Seventeen of these contacts form the lower row of a right-angled connector, which makes 510,000 a year. Each leads from a plug, entering along y, down into a circuit board. Datum: the connector's mouth for y, the board's top for z.

The connector's back wall lies between y 12 and 14.5. Its hole is 0.74 wide × 0.9 high, centred at z 5, and the contact goes in from behind. The plug's socket fits a 0.64 mm square pin and needs 7 mm of it ahead of the wall. The board is 1.6 thick, with a 1.2 hole at y 17. A comb slot 0.74 wide guides the contact at z 1 to 2.4. The next row lies 2.54 higher and must stay clear.

One contact may carry 2 A. Pulling or pushing a plug can put 19 N on it along y. The air around it reaches 85 °C.

Cut flat from 0.64 mm strip, an L needs no bending, and its blade comes out square. That suits half a million a year: a progressive die stamps it from brass C260, and tin over nickel follows. At 2 A the 0.41 mm² section carries 4.9 A/mm².

The two directions of force get separate stops. A shoulder 1.7 mm high meets the back wall at y 14.5 and takes the pull of a leaving plug: 19 N on 0.51 mm² is 37 MPa, which a glass-filled plastic bears. Two pairs of barbs, 1.1 mm over the tips in the 0.9 mm hole, hold against the push. The shoulder leaves 0.84 mm to an equal one in the row above.

The blade stands 7 mm clear of the wall. The tail drops at y 17 and ends 1.6 mm below the board, enough for a solder fillet. Both tips are coined to four-sided points, 0.6 mm long, to find socket and hole.

The model, in OpenSCAD:

```openscad
// Short pin.

$fn = 96;

TAIL = 3.2;
TIP = 0.6;
PITCH = 2.54;
PIN = 0.64;
BAY_DEEP = 12;
BACK = 2.5;
ROW_Z = 5;
TAIL_Y = 17;
BLADE = 7;
SHOULDER_W = 1.7;
SHOULDER_L = 1;
TOOTH_W = 1.1;
TOOTH_L = 1.1;
SIGNAL_L = BAY_DEEP + BACK;
eps = 0.1;

// Blade, barbed shank, shoulder and solder tail of a pin, as (y, z) in the header.
module signal_pin_outline(row) {
    y = TAIL_Y + row * PITCH;
    z = ROW_Z + row * PITCH;
    half = PIN / 2;
    nose = BAY_DEEP - BLADE;
    heel = SIGNAL_L + SHOULDER_L;
    teeth = [for (k = [1, 2], v = [TOOTH_W / 2, half]) [BAY_DEEP + k * TOOTH_L, v]];
    side = concat(
        [[nose, half / 2], [nose + TIP, half], [BAY_DEEP, half]],
        teeth,
        [[SIGNAL_L, half], [SIGNAL_L, SHOULDER_W / 2], [heel, SHOULDER_W / 2], [heel, half]]
    );
    tail = [
        [y - half, z - half], [y - half, TIP - TAIL], [y - half / 2, -TAIL],
        [y + half / 2, -TAIL], [y + half, TIP - TAIL], [y + half, z], [y, z + half]
    ];
    polygon(concat(
        [for (p = side) [p[0], z - p[1]]],
        tail,
        [for (i = [len(side) - 1 : -1 : 0]) [side[i][0], z + side[i][1]]]
    ));
}

// Waste on both sides of a tip that starts at y = 0, run out past the pin along its slope
module tip_waste() {
    for (m = [0, 1])
        mirror([m, 0])
            polygon([
                [PIN / 4 * (1 - eps), -eps * TIP],
                [PIN / 4 * (2 + eps), -eps * TIP],
                [PIN / 4 * (2 + eps), TIP * (1 + eps)]
            ]);
}

row = 0;

difference() {
    rotate([90, 0, 90])
        linear_extrude(PIN, center = true)
            signal_pin_outline(row);

    // Both tips are coined to four-sided points
    translate([0, BAY_DEEP - BLADE, 0])
        linear_extrude(4 * SIGNAL_L, center = true)
            tip_waste();
    translate([0, 0, -TAIL])
        rotate([90, 0, 0])
            linear_extrude(4 * SIGNAL_L, center = true)
                tip_waste();
}
```
